Two spur gears, module 2 with 45 teeth each, turn the wrist of a welding robot. This part covers them, keeps their grease in, and carries the upper gear's reducer. Positions are across and up from the lower gear's axis; depths are from the bulkhead that it is screwed to. The upper axis is at (0, 90), and the teeth lie 4 to 22 deep. The upper gear is split, and springs turn its loose half against the other flanks with 60 N m to take up the backlash. The reducer bears on the rear face at 40, with a pilot of 86 and eight M5 on a 96 circle. A turning tube, 25 across, leaves through the lower axis and needs a 25 × 40 × 7 lip seal. The bulkhead has M6 threads at (±60, 45), (±62, 100) and (±50, −38), and 6 mm dowels at (±63, 72). Into the last two pairs of threads run screws from a motor plate behind; pillars with 10 mm spigots stand at (±62, 100). Peak torque is 110 N m. Make 25 a year.

At 110 N m the teeth push the gears sideways with 110 / 0.045 = 2.4 kN. The springs load both flanks, so that one carries up to 110 + 60 = 170 N m and the other 60. Together they push the gears apart with 230 / 0.045 × tan 20° = 1.9 kN, so the case has to hold the 90 mm centre distance. One dowel sits in a round hole and the other in a slot that points at it. They fix the place without fighting over their spacing.

I mill it from a 6061 block, 152 by 218 by 40. At this number a pattern would save little, since every face and bore is machined anyway. Two pockets of 106, 30 deep, run into each other and leave 6 mm round the 94 mm gears. The floor that remains is 10 mm, which gives the reducer's M5 threads two diameters. At the lower axis the same floor holds the seal in 7 mm and leaves a 3 mm lip behind it.

Two sunk M6 screws at (±60, 45) hold the case by itself before the motor plate goes on. A grease nipple and an outlet open to opposite sides, where they can be reached with the gears in place.

The part in FreeCAD (millimetres):

```python
"""Roll gear case."""

import math
import FreeCAD as App
import Part
from FreeCAD import Vector

LEAD = 0.8  # lead-in of a bored seat
PITCH = {3: 0.5, 4: 0.7, 5: 0.8, 6: 1, 8: 1.25, 10: 1.5, 12: 1.75}
CLEAR = {3: 3.4, 4: 4.5, 5: 5.5, 6: 6.6, 8: 9, 10: 11, 12: 13.5}
SINK = {3: (6, 3.5), 4: (8, 4.5), 5: (10, 6), 6: (11, 7), 8: (15, 9), 10: (18, 11), 12: (20, 13)}  # counterbores for ISO 4762
SLOT_SLACK, PIN_PLAY = 2, 0.02  # a dowel's slot is so much longer than the pin; and its play in a slot or a slip hole

TUBE_SEAL = {"bore": 25, "od": 40, "width": 7}
ROLL_REDUCER = {"pcd": 96, "count": 8, "nose": 86}
GEAR_MODULE = 2
ROLL_TEETH = 45
ROLL_CENTRES = GEAR_MODULE * ROLL_TEETH
ROLL_CASE_H, ROLL_CASE_R, ROLL_CASE_POCKET, ROLL_POCKET_D = 40, 16, 30, 106
ROLL_CASE_OUTLINE = [(25, -66), (56, -54), (76, 10), (76, 108), (40, 152)]
PILLAR_SPIGOT = 10
PILLARS = [(62, 100)]
BRIDGE_SCREWS = [(50, -38)]
WAYS = {"+X": (1, 0, 0), "-X": (-1, 0, 0), "+Y": (0, 1, 0), "-Y": (0, -1, 0), "+Z": (0, 0, 1), "-Z": (0, 0, -1)}


def facing(way, at):
    """The place of a round piece whose own z points that way."""
    return App.Placement(at, App.Rotation(Vector(0, 0, 1), Vector(*WAYS[way])))


def sin(degrees):
    return math.sin(math.radians(degrees))


def cos(degrees):
    return math.cos(math.radians(degrees))


def tan(degrees):
    return math.tan(math.radians(degrees))


def polar(r, angle, at=(0, 0)):
    return at[0] + r * cos(angle), at[1] + r * sin(angle)


def ring(pcd, count, at=(0, 0)):
    """A bolt circle; it starts half a pitch off the first axis."""
    return [polar(pcd / 2, 180 / count + 360 * k / count, at) for k in range(count)]


def both_sides(points):
    """Points and their images across the second axis, in the order of an outline."""
    return [*points, *[(-u, v) for u, v in points[::-1] if u]]


def revolved(half, way, level, spots):
    """Cutters of one half section (radius, height), one at each spot."""
    points = [Vector(r, 0, z) for r, z in [(0, 0), *half, (0, 0)]]
    cutter = Part.Face(Part.makePolygon(points)).revolve(Vector(0, 0, 0), Vector(0, 0, 1), 360)
    k = "XYZ".index(way[1])
    return [cutter.transformed(facing(way, Vector(*spot[:k], level, *spot[k:])).toMatrix()) for spot in spots]


def clearance(way, level, spots, size, depth, sink=(0, 0)):
    r = CLEAR[size] / 2
    half = [(sink[0] / 2, 0), (sink[0] / 2, -sink[1]), (r, -sink[1])] if sink[0] else [(r, 0)]
    return revolved(half + [(r, -depth), (0, -depth)], way, level, spots)


def blind(way, level, spots, d, depth, core, deep):
    """Holes to size over their depth, with the drill's core and point below."""
    half = [(d / 2, 0), (d / 2, -depth), (core, -depth), (core, -deep), (0, -deep - core * tan(31))]
    return revolved(half, way, level, spots)


def tapped(way, level, spots, size, depth, through=False, onward=0):
    """Threaded holes; the tapping drill runs on by so much."""
    if through:
        return revolved([(size / 2, 0), (size / 2, -depth), (0, -depth)], way, level, spots)
    core = round(size - (PITCH[size] - 0.01), 1) / 2
    return blind(way, level, spots, size, depth, core, depth + 3 * PITCH[size] + onward)


def bored(way, level, at, d, depth):
    """A seat with a flat floor and a lead-in."""
    r = d / 2
    return revolved([(r + LEAD, 0), (r, -LEAD), (r, -depth), (0, -depth)], way, level, [at])


def reamed(way, level, spots, d, depth):
    core = round(d - (0.2 if d < 13 else 0.5), 1) / 2
    return blind(way, level, spots, d, depth, core, depth + 0.6)


def pin_slot(at, pin, depth):
    """A slot in the underside, along x: it locates its dowel sideways, and gives toward the other dowel."""
    x, y = at
    r = (pin + PIN_PLAY) / 2
    end = (pin + SLOT_SLACK) / 2
    c = end - r
    a, b = Vector(x - c, y - r, 0), Vector(x + c, y - r, 0)
    d, e = Vector(x + c, y + r, 0), Vector(x - c, y + r, 0)
    outline = Part.Wire([
        Part.LineSegment(a, b).toShape(),
        Part.Arc(b, Vector(x + end, y, 0), d).toShape(),
        Part.LineSegment(d, e).toShape(),
        Part.Arc(e, Vector(x - end, y, 0), a).toShape(),
    ])
    return Part.Face(outline).extrude(Vector(0, 0, depth))


def rounded(points, radius, height):
    corners = [Vector(x, y, 0) for x, y in points]
    block = Part.Face(Part.makePolygon(corners + corners[:1])).extrude(Vector(0, 0, height))
    upright = [e for e in block.Edges if e.BoundBox.ZLength > height / 2]
    return block.makeFillet(radius, upright)


CENTRE = (0, 0)
ROLL_AT = (0, ROLL_CENTRES)
ROLL_CASE_SCREWS, ROLL_CASE_DOWELS = both_sides([(60, 45)]), both_sides([(63, 72)])
ROLL_CASE_FLOOR = ROLL_CASE_H - ROLL_CASE_POCKET
ROLL_REDUCER_SEAT = bored("+Z", ROLL_CASE_H, ROLL_AT, ROLL_REDUCER["nose"], ROLL_CASE_FLOOR)
ROLL_REDUCER_THREADS = tapped("+Z", ROLL_CASE_H, ring(ROLL_REDUCER["pcd"], ROLL_REDUCER["count"], at=ROLL_AT), 5, ROLL_CASE_FLOOR, True)
TUBE_SEAL_SEAT = bored("+Z", ROLL_CASE_H, CENTRE, TUBE_SEAL["od"], TUBE_SEAL["width"])
TUBE_SEAL_BORE = bored("+Z", ROLL_CASE_H - TUBE_SEAL["width"], CENTRE, TUBE_SEAL["bore"] + 5, ROLL_CASE_FLOOR - TUBE_SEAL["width"])
ROLL_CASE_HOLES = clearance("+Z", ROLL_CASE_H, ROLL_CASE_SCREWS, 6, ROLL_CASE_H, sink=SINK[6])
ROLL_CASE_PILLAR_HOLES = clearance("+Z", ROLL_CASE_H, both_sides(PILLARS), 6, ROLL_CASE_H, sink=(PILLAR_SPIGOT, 4))
ROLL_CASE_BRIDGE_HOLES = clearance("+Z", ROLL_CASE_H, both_sides(BRIDGE_SCREWS), 6, ROLL_CASE_H)
ROLL_CASE_DOWEL_HOLE = reamed("-Z", 0, ROLL_CASE_DOWELS[:1], 6, 12)
ROLL_CASE_SLOT = pin_slot(ROLL_CASE_DOWELS[1], 6, 12)
ROLL_CASE_FLANK = max(x for x, _ in ROLL_CASE_OUTLINE)  # the grease ports open to the sides
ROLL_NIPPLE_THREAD = tapped("-X", -ROLL_CASE_FLANK, [(24, ROLL_CASE_POCKET / 2)], 6, 10, onward=20)
ROLL_OUTLET_THREAD = tapped("+X", ROLL_CASE_FLANK, [(86, ROLL_CASE_POCKET / 2)], 8, 12, onward=10)

case = rounded(both_sides(ROLL_CASE_OUTLINE), ROLL_CASE_R, ROLL_CASE_H)
for x, y in (CENTRE, ROLL_AT):
    case = case.cut(Part.makeCylinder(ROLL_POCKET_D / 2, ROLL_CASE_POCKET, Vector(x, y, 0)))
for cutter in [
    *ROLL_REDUCER_SEAT, *ROLL_REDUCER_THREADS, *TUBE_SEAL_SEAT, *TUBE_SEAL_BORE,
    *ROLL_CASE_HOLES, *ROLL_CASE_PILLAR_HOLES, *ROLL_CASE_BRIDGE_HOLES,
    *ROLL_CASE_DOWEL_HOLE, *ROLL_NIPPLE_THREAD, *ROLL_OUTLET_THREAD, ROLL_CASE_SLOT,
]:
    case = case.cut(cutter)

result = case.removeSplitter()
Part.show(result)
```
